Inside a robot arm's joint, up to seven wires, together 4 mm thick, pass through a hollow motor shaft that turns at up to 3,030 rpm. This piece keeps them off the shaft. It turns slowly with the joint's output, and carries that movement back to an angle sensor.

All positions count from its output end. The first 6 mm sit in a hub with an 8.03 mm bore. A lip seal, 8 mm inside, runs on the piece from 6.5 to 9.5 mm and keeps in the reducer's grease. A ball bearing of 8 mm bore supports it from 53.2 to 56.7 mm. The sensor's magnetic disc, bore 8.02 mm, sits from 57.8 to 61.2 mm. A plastic bush of 7 mm outside diameter fits into the rear end. Between seal and bearing the shaft's bore is 10 mm. With three in each arm, 30 are made a year.

Hub, seal, bearing and disc all have an 8 mm bore, so a plain tube of 8 mm does for all four and needs no shoulders. A wall of 0.5 mm leaves a 7 mm bore, which fits the bush and gives the 4 mm bundle room to twist.

At 3,030 rpm the seal's lip rubs on the tube at π × 0.008 × 50.5 = 1.3 m/s. That calls for a smooth surface that won't rust under the lip: stainless steel 304, ground outside. Aluminium would wear faster there.

The length is 61.2 mm, from the bottom of the hub's bore to the rear face of the disc. Tube and disc then end flush. The shaft's 10 mm bore leaves 1 mm all round, so nothing touches between seal and bearing.

It is sawn from stock tube. The rear end is pushed through the seal, which is already in the shaft. The seal's free lip is only 7.8 mm wide, and a square 8 mm end would cut it. So that end tapers outside from 8 to 7.4 mm over its last 1 mm, at 17°, and is polished there. It enters the lip with 0.2 mm to spare all round. The disc still has 2.4 of its 3.4 mm on the full diameter. Both ends are deburred inside, where the wires pass, by 0.1 mm at most, since the taper leaves 0.2 mm of wall at the tip. Hub and disc are bonded on, since a thin wall gives no room for screws.

The model, in OpenSCAD:

```openscad
// Small cable tube. z = 0 is its rear end; the output end lies at z = 61.2.

$fn = 96;
eps = 0.01;

out_z = 21.5;
stack = 8;
coil = 3.6;
REAR_T = 6;
TUBE_D = 8;
TUBE_WALL = 0.5;
TUBE_IN = 6;
TAPER_DEEP = 0.3;  // outside the rear end, polished: it opens the seal's lip
TAPER_L = 1;
PILOT_H = 3.5;
STANDOFF_H = 16;

stack_z = 1 - coil - stack;  // the stator's shoulder
floor_z = stack_z - coil - 1;
rear = floor_z - REAR_T;
board_z = rear - STANDOFF_H;
tube_from = board_z;
tube_to = out_z - PILOT_H + TUBE_IN;
tube_l = tube_to - tube_from;

module tube() {
    difference() {
        rotate_extrude()  // half of its section, before it is bored; both ends are deburred inside
            polygon([
                [0, 0],
                [TUBE_D / 2 - TAPER_DEEP, 0],
                [TUBE_D / 2, TAPER_L],
                [TUBE_D / 2, tube_l],
                [0, tube_l]
            ]);
        translate([0, 0, -eps])
            cylinder(r = TUBE_D / 2 - TUBE_WALL, h = tube_l + 2 * eps);
    }
}

tube();
```
